A robot hand opens and closes two jaws at once: one small gear between two racks that run in opposite directions. Design the gear.

- Racks: module 1, 20° pressure angle, 6 mm wide. Their pitch lines lie 8 mm either side of the spindle's axis, and their gaps are 1.65 mm wide at the pitch line.
- The spindle ends in a square of 5.96 mm with 1 mm corners, 6 mm tall, above a shoulder. The racks start level with that shoulder.
- Torque: 0.5 N m held, 1 N m at peak, shared by both racks.
- Each jaw travels 40 mm, many times an hour, both ways.
- The jaws shouldn't rattle, nor bind when the racks sit slightly off.
- Thinly oiled, indoors.
- Two hands a robot, 200 gears a year.

The racks settle the tooth form: pitch lines 8 mm from the axis at module 1 make 16 teeth, 18 mm over the tips. Full jaw travel is 40 / 8 = 5 rad, so the gear never makes a whole turn, and each tooth always meets the same few rack teeth. That speaks for steel; I take C45, hobbed and oiled.

At peak each rack takes 1 / (2 × 0.008) = 62 N. Over a 6 mm face, with a form factor of about 0.3, the tooth root sees 62 / (6 × 1 × 0.3) = 34 MPa. So the gear needs to be no wider than the racks.

The teeth are 1.49 mm thick at the pitch line, which leaves 0.16 mm of play in the racks' gaps. The bore is a 6 mm square with 1 mm corners: it carries torque by shape, and glue fills the 0.04 mm of play. At the square's corners 2.9 mm of steel remain below the teeth.

CAD program (CadQuery, mm):

```python
"""Pinion."""

import math
import cadquery as cq

GEAR_MODULE = 1
PINION_TEETH = 16
BACKLASH = 0.08
GEAR_W = 6
PINION_SQUARE = 6
PITCH_R = GEAR_MODULE * PINION_TEETH / 2


def polar(r, angle):
    return r * math.cos(math.radians(angle)), r * math.sin(math.radians(angle))


pressure = math.radians(20)
base, root, tip = PITCH_R * math.cos(pressure), PITCH_R - 1.25 * GEAR_MODULE, PITCH_R + GEAR_MODULE


def half_angle(r):
    a = math.acos(min(base / r, 1))
    return math.degrees((math.pi * GEAR_MODULE / 2 - BACKLASH) / (2 * PITCH_R) + math.tan(pressure) - pressure - math.tan(a) + a)


radii, pitch = [base + (tip - base) * k / 4 for k in range(5)], 360 / PINION_TEETH

profile = cq.Workplane("XY").moveTo(*polar(root, -half_angle(base)))
for angle in (k * pitch for k in range(PINION_TEETH)):
    profile = (
        profile
        .lineTo(*polar(base, angle - half_angle(base)))
        .spline([polar(r, angle - half_angle(r)) for r in radii[1:]], includeCurrent=True)
        .threePointArc(polar(tip, angle), polar(tip, angle + half_angle(tip)))
        .spline([polar(r, angle + half_angle(r)) for r in radii[-2::-1]], includeCurrent=True)
        .lineTo(*polar(root, angle + half_angle(base)))
        .threePointArc(polar(root, angle + pitch / 2), polar(root, angle + pitch - half_angle(base)))
    )

square = (
    cq.Workplane("XY")
    .rect(PINION_SQUARE, PINION_SQUARE)
    .extrude(GEAR_W)
    .edges("|Z")
    .fillet(1)
)

result = profile.close().extrude(GEAR_W).cut(square)
```
